This plate closes the supply end of a robot track's bed and holds its connections. Measure from the bed's middle and the beams' underside, which lies 140 above the floor.

- Two beam ends: M8 threads on 80 mm squares, centred 475 mm either side, 75 up. The bed is earthed through these faces.
- Edge covers: undersides 268 up, one M5 screw each, 495 either side and 21 in from the plate's outside. The covers' side walls are 1,100 apart inside.
- Terminal box behind: four M6 screws on 570 x 70, centred 110 up, with a window of 540 x 92.
- Into that window: five connectors (body 33 x 60, flange 43 wide, M4 on 32 x 83), a main switch (body 50 square, M4 on 60 square) and a 22 mm stop button.
- Three M5 earth points: the bed's and the carriage's inside the box, the site's on the plate's outside, clear of the box.

The loads are plugs being pulled and the covers' ends. Chips and coolant mist. 60 a year.

One sheet can do both jobs, closing the end and carrying the covers. I laser-cut it from 5 mm S235, because 5 mm takes M4 and M5 threads directly and no loose nuts are needed behind the connectors.

The plate is 1,092 x 165 mm, 4 mm clear of the covers on each side. At each end a tongue 106 mm wide rises to 268 mm and folds 40 mm inwards. It lies under the cover's end and has the M5 thread for it.

The beam holes are 10 mm for M8 screws, so the plate can be shifted to suit the welded beams. The connectors stand 56 mm apart, which leaves 13 mm between flanges. Their 35 x 62 mm windows have rounded corners. The brief wants main switch and stop button in the box's window too, but I leave both out of this plate. 110 mm above the beams' underside is only 250 mm above the floor, and EN 60204-1 wants a main switch's handle at 600 mm or more. That is 350 mm short, and even the window's top edge is only 296 mm up, so no place in it will do. I therefore ask the lead engineer for a post at the cell's fence, out of the arm's reach, with both of them 600 to 1,700 mm up. The supply is led through the switch before it reaches its connector, and the button is wired into the cell's stop circuit, which enters by another of the five. Without that post the track has no main switch.

The plate is powder coated, but masked at the earth points and where it meets the beams, so that it conducts there.

The part in FreeCAD (millimetres):

```python
"""Inlet plate."""

import math
import FreeCAD as App
import Part
from FreeCAD import Vector

UP = Vector(0, 0, 1)
FRONT = Vector(0, -1, 0)


def row(count, pitch, middle=0):
    return [middle + (k - (count - 1) / 2) * pitch for k in range(count)]


def grid(xs, ys, *z):
    return [(x, y, *z) for x in xs for y in ys]


def corners(length, width, *z):
    return grid(row(2, length), row(2, width), *z)


CLEARANCE = {4: 4.5, 5: 5.5, 6: 6.6, 8: 9, 10: 11, 12: 13.5, 16: 17.5, 20: 22}
THIN = 2
PLATE = 5
BED_W = 1100
CAP_SCREW_PITCH = 80
BEAM = 150
BEAM_BOTTOM = 140
BEAM_Y = (BED_W - BEAM) / 2
COVER_TOP = 410
SPLICE_PITCH = 42
SPLICE_IN = 57
SPLICE_Y = BED_W / 2 + THIN - SPLICE_IN
END_W, END_H, END_HOLE, EAR_W, EAR_L, EAR_H = BED_W - 8, 165, 10, 106, 40, COVER_TOP - THIN - BEAM_BOTTOM
CONNECTOR_WINDOW, CONNECTOR_SCREWS = (35, 62), corners(32, 83)  # heavy-duty connector, size 10 B
INLET_Z = 250  # above the floor: too low for main switch and stop button, which belong on a post
INLETS = grid(row(5, 56), [INLET_Z - BEAM_BOTTOM])
BOX_SCREWS = corners(570, 70)
BED_EARTH_STUD = (-180, 134)
BOND_STUDS = [(-180, 118), (-340, 118)]  # on the inlet plate, for the second earth: inside to the carriage, outside from the site
END_SCREWS = [(y + u, BEAM / 2 + v) for y in row(2, 2 * BEAM_Y) for u, v in corners(CAP_SCREW_PITCH, CAP_SCREW_PITCH)]
# tapped holes: diameter, depth, points, direction
END_PLATE_HOLES = [(5, PLATE, grid(row(2, 2 * SPLICE_Y), [EAR_H], SPLICE_PITCH / 2), FRONT)]
INLET_SCREWS = [(x + u, y + v) for x, y in INLETS for u, v in CONNECTOR_SCREWS]
INLET_PLATE_HOLES = [(4, PLATE, [(*p, 0) for p in INLET_SCREWS], UP),
                     (5, PLATE, [(*p, 0) for p in (BED_EARTH_STUD, *BOND_STUDS)], UP)]


def block(xs, ys, zs):
    """A box between two values on each axis."""
    return Part.makeBox(xs[1] - xs[0], ys[1] - ys[0], zs[1] - zs[0], Vector(xs[0], ys[0], zs[0]))


def pierce(shape, d, zs, points):
    return shape.cut([Part.makeCylinder(d / 2, zs[1] - zs[0], Vector(x, y, zs[0])) for x, y in points])


def slab(length, width, radius, zs, at=(0, 0)):
    """A plate with round corners, between two heights."""
    x, y = at
    plate = block((x - length / 2, x + length / 2), (y - width / 2, y + width / 2), zs)
    upright = [e for e in plate.Edges if abs(e.Vertexes[0].Z - e.Vertexes[1].Z) > 0.001]
    return plate.makeFillet(radius, upright)


def bent_angle(corner, legs, t, length):
    """Sheet with one bend: the outer corner on a point, the signed legs along y and z."""
    a, b = legs

    def point(u, v):
        return corner + Vector(-length / 2, math.copysign(u, a), math.copysign(v, b))

    a_end, b_end = abs(a), abs(b)
    r = 2 * t
    outer = r - r * math.sqrt(0.5)
    inner = r - t * math.sqrt(0.5)
    section = Part.Wire([
        Part.LineSegment(point(a_end, 0), point(r, 0)).toShape(),
        Part.Arc(point(r, 0), point(outer, outer), point(0, r)).toShape(),
        Part.LineSegment(point(0, r), point(0, b_end)).toShape(),
        Part.LineSegment(point(0, b_end), point(t, b_end)).toShape(),
        Part.LineSegment(point(t, b_end), point(t, r)).toShape(),
        Part.Arc(point(t, r), point(inner, inner), point(r, t)).toShape(),
        Part.LineSegment(point(r, t), point(a_end, t)).toShape(),
        Part.LineSegment(point(a_end, t), point(a_end, 0)).toShape(),
    ])
    return Part.Face(section).extrude(Vector(length, 0, 0))


def drill(shape, table):
    for d, depth, points, along in table:
        shape = shape.cut([Part.makeCylinder(d / 2, depth, Vector(*p), along) for p in points])
    return shape


def make_end_plate():
    """z = 0 is the outside; two ears fold in and carry the ends of the edge covers."""
    plate = block(row(2, END_W), (0, END_H), (0, PLATE))
    ears = [bent_angle(Vector(x, EAR_H, 0), (END_H - EAR_H, EAR_L), PLATE, EAR_W) for x in row(2, END_W - EAR_W)]
    plate = plate.multiFuse(ears).removeSplitter()
    plate = pierce(plate, END_HOLE, (0, PLATE), END_SCREWS)
    return drill(plate, END_PLATE_HOLES)


plate = make_end_plate()
plate = plate.cut([slab(*CONNECTOR_WINDOW, 3, (0, PLATE), inlet) for inlet in INLETS])
plate = pierce(plate, CLEARANCE[6], (0, PLATE), [(x, INLET_Z - BEAM_BOTTOM + y) for x, y in BOX_SCREWS])
plate = drill(plate, INLET_PLATE_HOLES)

result = plate
Part.show(result)
```
